- End fitting that joins a robot's forearm tube to its first wrist housing.
- The datum is the housing's end face. The socket behind it is 79 across and 15 deep, in a boss 88 outside. Eight radial M4 x 12 countersunk screws come in 6.5 behind the face, one of them 6° off pitch; their tips end 30.2 from the axis.
- The tube lies on the other side: its end is 88.5 outside and 83 inside, starts 8 from the face and is bonded in. It has four M3 threads 21 from its end, which hold it while the adhesive sets.
- A coil of spare lead, about 59 across, reaches into the socket.
- The wrist's brake and drive load the joint with up to 100 N m.
- The wrist must come off for service; the tube need not.
- 200 a year, indoors, dusty.

Two joints, one permanent and one not, lie back to back on a common axis, so this is a turned piece, from thick 6061 tube.

Toward the wrist is a spigot 78.9 across and 14 long. Its wall is 8 mm, two diameters of thread for the M4 screws, and its 63 bore still clears the lead coil by 2 mm all round. The tips of M4 x 12 screws do not: they stand 31.5 - 30.2 = 1.3 mm out of the wall and leave the loose coil 0.7 at the side, where they can chafe it. So I ask the housing's designer to fit all eight as M4 x 10, which end 0.7 inside the wall and still hold by 7.2 mm of thread. The collar's threads suit them as they are. The odd screw is repeated, so the wrist goes back one way only.

Toward the arm is a sleeve, 98 outside and 88.7 inside, that overlaps the tube by 32. Bent with 100 N m, the adhesive sees at most 4 x 100,000 / (π x 88.5² x 32) = 0.5 MPa, so the bond is ample. The sleeve's wall of 4.65 takes the M3 heads countersunk. A 4 mm chamfer leads from the 98 down to the boss.

The part in CadQuery (millimetres):

```python
"""Wrist collar."""

import cadquery as cq

CLEAR = {3: 3.4, 4: 4.5, 5: 5.5, 6: 6.6, 8: 9, 10: 11, 12: 13.5, 14: 15.5}  # ISO 273 medium
SUNK_HEAD = 2.24  # ISO 10642 head over thread diameter
SINK_UNDER = 0.3  # a countersunk head lies so far under a round face
SPIGOT = 0.12
LEAD = 0.5  # lead-in chamfer
ODD_SCREW = 6  # one screw of the spigot's ring stands so many degrees off its pitch, so that the wrist fits one way only

# A socket with a ring of radial screws under a rubber band.
BOSS_D = 88
BOSS_BORE = 79
BOSS_BAND = 13
BOSS_SCREW = 4
BOSS_COUNT = 8

# A black end fitting between a boss and a tube.
FORE_D = 90
TUBE_TURNED = 1.5
COLLAR_D = 98
COLLAR_LENGTH = 40
TUBE_STOP, TUBE_PLAY, TUBE_SCREW, TUBE_SCREWS, TUBE_SCREW_IN = 8, 0.2, 3, 4, 11  # epoxy carries the load, the screws clock the collar

seat = FORE_D - TUBE_TURNED
spigot_wall = 2 * BOSS_SCREW
spigot_r = (BOSS_BORE - SPIGOT) / 2
spigot_end = -BOSS_BAND - 1
inside_r = BOSS_BORE / 2 - spigot_wall
collar_r = COLLAR_D / 2
socket_r = (seat + TUBE_PLAY) / 2
shoulder = max(LEAD, (COLLAR_D - BOSS_D) / 2 - 1)
rim = 2

# z = 0 is the shoulder that meets the boss.
result = (
    cq.Workplane("XZ")
    .polyline([
        (inside_r, spigot_end + LEAD),
        (inside_r + LEAD, spigot_end),
        (spigot_r - 2 * LEAD, spigot_end),
        (spigot_r, spigot_end + 2 * LEAD),
        (spigot_r, 0),
        (collar_r - shoulder, 0),
        (collar_r, shoulder),
        (collar_r, COLLAR_LENGTH - rim),
        (collar_r - rim, COLLAR_LENGTH),
        (socket_r + LEAD, COLLAR_LENGTH),
        (socket_r, COLLAR_LENGTH - LEAD),
        (socket_r, TUBE_STOP),
        (inside_r, TUBE_STOP),
    ])
    .close()
    .revolve(360, (0, 0), (0, 1))
)

# tapped holes of the spigot
spigot_hole = (
    cq.Workplane("YZ", origin=(spigot_r, 0, -BOSS_BAND / 2))
    .circle(BOSS_SCREW / 2)
    .extrude(-(spigot_wall + 1))
)
for k in range(BOSS_COUNT):
    angle = 360 * (k + 0.5) / BOSS_COUNT + ODD_SCREW * (k == 0)
    result = result.cut(spigot_hole.rotate((0, 0, 0), (0, 0, 1), angle))

# countersunk holes of the tube's screws
clear_r = CLEAR[TUBE_SCREW] / 2
sink_r = SUNK_HEAD * TUBE_SCREW / 2 + SINK_UNDER
tube_hole_end = seat / 2 - 1
tube_hole = (
    cq.Workplane("XZ", origin=(0, 0, COLLAR_LENGTH - TUBE_SCREW_IN))
    .polyline([
        (collar_r + 0.5, 0),
        (collar_r + 0.5, sink_r + 0.5),
        (collar_r - (sink_r - clear_r), clear_r),
        (tube_hole_end, clear_r),
        (tube_hole_end, 0),
    ])
    .close()
    .revolve(360, (0, 0), (1, 0))
)
for k in range(TUBE_SCREWS):
    result = result.cut(tube_hole.rotate((0, 0, 0), (0, 0, 1), 360 * (k + 0.5) / TUBE_SCREWS))
```
